Twelve spliced fibres and their slack are stored in this tray. Two trays and a cover stack in a drawer, so 8,000 a year are needed.

Datum: centre of the underside. An M5 stud passes up through the centre; a bump in the drawer's floor, 4 wide and 0.7 high, lies at x -30. What lies on top needs keying too. Room: 175 x 114, and 37 high for both trays, cover and a 4 mm nut.

Fibres are 0.9 mm thick, with a least bend radius of 30. Several turns of slack must stay down while the tray is handled.

Two splice holders go in, each 32.4 x 16.9 and 6.9 high at its long edges, with sprung parts up to 8.5. Each has two 2.8 pegs, 25 apart, 1.1 long. They must not lift out. At one corner the fibres pass a soft block, 25.5 wide when fitted, 5.4 long and 8.8 high, with a lug 3 deep on its outer side.

The bend radius sets the plan. Four quarter drums of 30 mm radius, centred at (±20, ±8.5), carry the slack. The long walls bulge by 5 mm, which leaves a lane 7 mm wide. Twelve tabs, 1 mm thick, keep the fibres down.

A fibre crossing from the lane to a splice makes a half turn and needs 60 mm. So the holders stand 28.5 off centre, where the innermost slot is 61 from the opposite lane. Peg holes locate each one, and two sprung catches hook about 0.35 over its long edges.

The tray comes to 155 x 94 x 10, with a 1.2 floor and 1.5 walls, in ABS. Windows in the floor let the mould reach under tabs and catches; two slides pierce the long walls. The wall cuts end 1.7 inside the outline, which clears the 1.5 walls. At 2, those nearest the ends would leave a slit 0.2 wide and up to 3 deep across the peg blocks and the inlets' inner walls, too thin for the mould's steel.

Small pegs on top enter the next tray or cover, and a 4.6 hole takes the floor's bump. The central hub carries the nut's clamping force. The soft block sits between two walls in the inlet, with a notch for its lug.

CAD program (CadQuery, mm):

```python
"""Cassette."""

import math

import cadquery as cq

STUD_D = 5
PIP_X = -30
PIP_D = 4
DRAFT = 0.5
CASSETTE_L, CASSETTE_W, CASSETTE_H = 155, 84, 10
BULGE_L, BULGE = 99, 5
CASSETTE_FLOOR, CASSETTE_WALL, COVER_T = 1.2, 1.5, 1.2
HUB_D, HUB_HOLE, PEG_X, PEG_D = STUD_D + 3.4, STUD_D + 0.4, 74.5, 2
TIE_D, TIE_XS, TIE_Z = 2.4, (5, 15, 30, 40), 5.8
WINDOWS, WINDOW_Z, WINDOW_H, NOTCH_H = [(20.5, 5), (60, 3.6), (66, 3.6)], 2.6, 2, 3  # x, width
INLET_Y, INLET_L = 15, 7  # an inlet at each corner
CLAMP_X = 73
CLAMP_L = 5.4
CLAMP_SLIT_H = 1.5
DRUM_X, DRUM_Y, DRUM_R = 20, 8.5, 30  # four quarter drums; the slack runs round them in a lane 7 wide or more
DRUMS = [(-DRUM_X, -DRUM_Y), (-DRUM_X, DRUM_Y), (DRUM_X, DRUM_Y), (DRUM_X, -DRUM_Y)]
KEEPER_XS, KEEPER_W, KEEPER_L, KEEPER_T, KEEPER_ANGLE = (10, 45), 6, 5, 1, 30  # tabs over the lane
SPLICES = 12
SLOTS, SLOT_W, FIN_T, FIN_H = SPLICES // 2, 1.3, 1.3, 5.7
SLOT_PITCH = SLOT_W + FIN_T
COMB_W = SLOTS * SLOT_PITCH + FIN_T
COMB_H = CASSETTE_FLOOR + FIN_H
COMB_Y, COMB_PEGS, COMB_PEG_D = 28.5, 25, 3  # the innermost slot lies 61 from the opposite lane
CATCH_Y, CATCH_Z, CATCH_W = COMB_W / 2 + 0.1, CASSETTE_FLOOR + COMB_H + 0.1, 6  # two catches hold each comb
SIDES = (-1, 1)


def both(points):
    """The points and their mirror images across x = 0."""
    return [(s * x, y) for x, y in points for s in SIDES]


def cassette_outline(inset=0):
    x, y = BULGE_L / 2, CASSETTE_W / 2
    corner = [(CASSETTE_L / 2, y), (x + BULGE, y), (x, y + BULGE)]
    half = corner + [(-px, py) for px, py in reversed(corner)]
    outline = cq.Workplane().polyline(half + [(-px, -py) for px, py in half]).close()
    return outline.offset2D(-inset, "intersection") if inset else outline


def long_walls():
    """The two long walls, which follow the bulges."""
    x, y = BULGE_L / 2, CASSETTE_W / 2
    bevel = CASSETTE_WALL * math.tan(math.radians(22.5))
    half = [
        (x - bevel, y + BULGE - CASSETTE_WALL),
        (x + BULGE - bevel, y - CASSETTE_WALL),
        (CASSETTE_L / 2, y - CASSETTE_WALL),
        (CASSETTE_L / 2, y),
        (x + BULGE, y),
        (x, y + BULGE),
    ]
    return (
        floor.polyline(half + [(-px, py) for px, py in reversed(half)]).close()
        .extrude(rise, taper=DRAFT)
        .mirror("XZ", union=True)
    )


def end_walls():
    """End walls, between the inlets; they back the fibre clamp."""
    outside = CASSETTE_L / 2
    inside = outside - CASSETTE_WALL
    peg_y = PEG_D / 2 + CASSETTE_WALL
    half = [
        (outside, INLET_Y + CASSETTE_WALL),
        (inside, INLET_Y + CASSETTE_WALL),
        (inside, INLET_Y),
        (outside - INLET_L, INLET_Y),
        (outside - INLET_L, INLET_Y - CASSETTE_WALL),
        (inside, INLET_Y - CASSETTE_WALL),
        (inside, peg_y),
        (2 * PEG_X - outside, peg_y),
    ]
    return (
        floor.polyline(half + [(x, -y) for x, y in reversed(half)]).close()
        .extrude(rise, taper=DRAFT)
        .mirror("YZ", union=True)
    )


def drums():
    inner, middle = DRUM_R - CASSETTE_WALL, DRUM_R - CASSETTE_WALL / 2
    diagonal = math.sqrt(0.5)
    return (
        floor.moveTo(DRUM_X + DRUM_R, DRUM_Y)
        .threePointArc((DRUM_X + DRUM_R * diagonal, DRUM_Y + DRUM_R * diagonal), (DRUM_X, DRUM_Y + DRUM_R))
        .threePointArc((DRUM_X - CASSETTE_WALL / 2, DRUM_Y + middle), (DRUM_X, DRUM_Y + inner))
        .threePointArc((DRUM_X + inner * diagonal, DRUM_Y + inner * diagonal), (DRUM_X + inner, DRUM_Y))
        .threePointArc((DRUM_X + middle, DRUM_Y - CASSETTE_WALL / 2), (DRUM_X + DRUM_R, DRUM_Y))
        .close()
        .extrude(rise, taper=2 * DRAFT)
        .mirror("YZ", union=True)
        .mirror("XZ", union=True)
    )


def catches():
    return (
        cq.Workplane("YZ", origin=(-CATCH_W / 2, COMB_Y, 0))
        .polyline([
            (CATCH_Y + 1.1, CASSETTE_FLOOR),
            (CATCH_Y + 1, CATCH_Z + 1.6),
            (CATCH_Y + 0.1, CATCH_Z + 1.6),
            (CATCH_Y - 0.5, CATCH_Z + 0.5),
            (CATCH_Y - 0.5, CASSETTE_FLOOR),
        ])
        .close()
        .extrude(CATCH_W)
        .mirror("XZ", (0, COMB_Y, 0), union=True)
        .mirror("XZ", union=True)
    )


def wall_openings():
    """Tie holes, windows and notches through the cassette's long walls."""
    reach = CASSETTE_W / 2 + BULGE + 1
    openings = (
        cq.Workplane("XZ")
        .pushPoints(both([(x, TIE_Z) for x in TIE_XS]))
        .circle(TIE_D / 2)
        .extrude(reach, both=True)
    )
    for x, width in WINDOWS:
        openings = openings.union(
            cq.Workplane("XZ").pushPoints(both([(x, WINDOW_Z)])).rect(width, WINDOW_H).extrude(reach, both=True)
        ).union(
            cq.Workplane("XZ").pushPoints(both([(x, CASSETTE_H - NOTCH_H / 2)])).rect(width, NOTCH_H)
            .extrude(reach, both=True)
        )
    for x, height in ((CLAMP_X, NOTCH_H), (-CLAMP_X, CLAMP_SLIT_H)):
        openings = openings.union(
            cq.Workplane("XZ").pushPoints([(x, CASSETTE_H - height / 2)]).rect(CLAMP_L, height)
            .extrude(reach, both=True)
        )
    # the cuts end 0.2 past the walls; at 0.5 the end ones would slit the peg blocks and inlet walls
    return openings.cut(cassette_outline(CASSETTE_WALL + 0.2).extrude(CASSETTE_H))


def keeper_places():
    """The roots of the tabs that keep the fibres down; each tab points along its own +x."""
    on_walls = [cq.Location((x, y, 0), (0, 0, 1), -90 * s) for s in SIDES
                for x, y in both([(x, s * (CASSETTE_W / 2 + BULGE - CASSETTE_WALL)) for x in KEEPER_XS])]
    on_drums = [cq.Location((x, y, 0), (0, 0, 1), angle) * cq.Location((DRUM_R - 0.15, 0, 0))
                for (x, y), angle in zip(DRUMS, (KEEPER_ANGLE - 180, 180 - KEEPER_ANGLE, KEEPER_ANGLE, -KEEPER_ANGLE))]
    return on_walls + on_drums


def at_keepers(tool):
    return cq.Workplane().pushPoints(keeper_places()).eachpoint(lambda place: tool.val().moved(place))


def floor_windows():
    """The room under each tab and catch, open through the floor."""
    under_tab = (
        cq.Workplane()
        .moveTo((KEEPER_L + 1) / 2 - 0.2, 0)
        .rect(KEEPER_L + 1, KEEPER_W + 1)
        .extrude(CASSETTE_H - KEEPER_T, taper=DRAFT)
    )
    under_catches = (
        cq.Workplane()
        .pushPoints([(0, s * COMB_Y + t * (CATCH_Y - 1.15)) for s in SIDES for t in SIDES])
        .rect(CATCH_W + 1, 2.4)
        .extrude(CATCH_Z, taper=DRAFT)
    )
    return at_keepers(under_tab).add(under_catches)


rise, floor = CASSETTE_H - CASSETTE_FLOOR, cq.Workplane(origin=(0, 0, CASSETTE_FLOOR))
cassette = (
    cassette_outline().extrude(CASSETTE_FLOOR)
    .union(long_walls())
    .union(end_walls())
    .union(floor.circle(HUB_D / 2).extrude(rise, taper=DRAFT))
    .union(drums())
    .union(catches())
    .cut(floor_windows())
)

keeper = (
    cq.Workplane()
    .box(KEEPER_L + 0.6, KEEPER_W, KEEPER_T, centered=(False, True, False))
    .translate((-0.6, 0, CASSETTE_H - KEEPER_T))
)
cassette = cassette.union(at_keepers(keeper)).cut(wall_openings())

holes = (
    cq.Workplane()
    .circle(HUB_HOLE / 2)
    .pushPoints(both([(PEG_X, 0)]))
    .circle(TIE_D / 2)
    .pushPoints([(PIP_X, 0)])
    .circle(PIP_D / 2 + 0.3)
    .pushPoints(both([(COMB_PEGS / 2, s * COMB_Y) for s in SIDES]))
    .circle(COMB_PEG_D / 2)
    .extrude(CASSETTE_H - CASSETTE_FLOOR, taper=DRAFT)
)
cassette = cassette.cut(holes).cut(cq.Workplane().circle(HUB_HOLE / 2 - 0.1).extrude(CASSETTE_H))

# pegs key what lies on top
pegs = (
    cq.Workplane(origin=(0, 0, CASSETTE_H))
    .pushPoints(both([(PEG_X, 0)]))
    .circle(PEG_D / 2)
    .extrude(COVER_T - 0.3)
)

result = cassette.union(pegs)
```
